Two 6204 ball bearings carry the turning head of a printing press. They are pressed into the head's hub from opposite ends, and afterwards the head is lowered over a fixed spindle. This part sits between them, out of sight and reach by then.

- It holds the inner rings 8 mm apart. Their faces run from the 20 mm bore to 28.6 mm.
- A cap screw clamps rings and part together with about 10 kN.
- The hub's bore around it is 42 mm and turns, while the part stands still.
- The outer rings, which start at about 39 mm across, also turn and must not be touched.
- The spindle is 20 mm across with a 1 mm chamfer on its end. It must find its way through without anyone lining the part up.
- 2,000 a year.

Two jobs meet here: a stiff distance ring, and a ring that cannot slide sideways before the spindle arrives.

The ring is 8 mm long, 25 mm outside and 20.4 mm in the bore. It bears on the inner rings only. Its 164 mm² carry 10 kN at 61 MPa, which suits turned S235.

A plain ring could drop sideways and block the spindle. So a collar, 41.5 mm across and 2 mm thick, stands round its middle and keeps it within 0.25 mm of the hub's axis. The spindle's chamfer takes up the rest. The collar is 3 mm from each bearing, clear of the turning outer rings. Once the spindle centres the ring, the collar runs clear of the hub too.

Ring and collar are turned in one piece and blackened.

The part in FreeCAD (millimetres):

```python
"""Spacer. Clamped between the inner rings; its collar keeps it on the hub's axis until the spindle is in"""

import FreeCAD as App
import Part
from FreeCAD import Vector

HUB_L = 40
HUB_BORE = 42
MAIN_BEARING = (20, 47, 14)
CAP_T = 4
SPINDLE_D = 25
COLLAR_T = 2
SPACER_BORE, SPACER_L, SPACER_COLLAR = 20.4, HUB_L - CAP_T - 2 * MAIN_BEARING[2], HUB_BORE - 0.5

body = Part.makeCylinder(SPINDLE_D / 2, SPACER_L)
collar = Part.makeCylinder(SPACER_COLLAR / 2, COLLAR_T, Vector(0, 0, (SPACER_L - COLLAR_T) / 2))
bore = Part.makeCylinder(SPACER_BORE / 2, SPACER_L)

spacer = body.fuse(collar).cut(bore).removeSplitter()

result = spacer
Part.show(result)
```
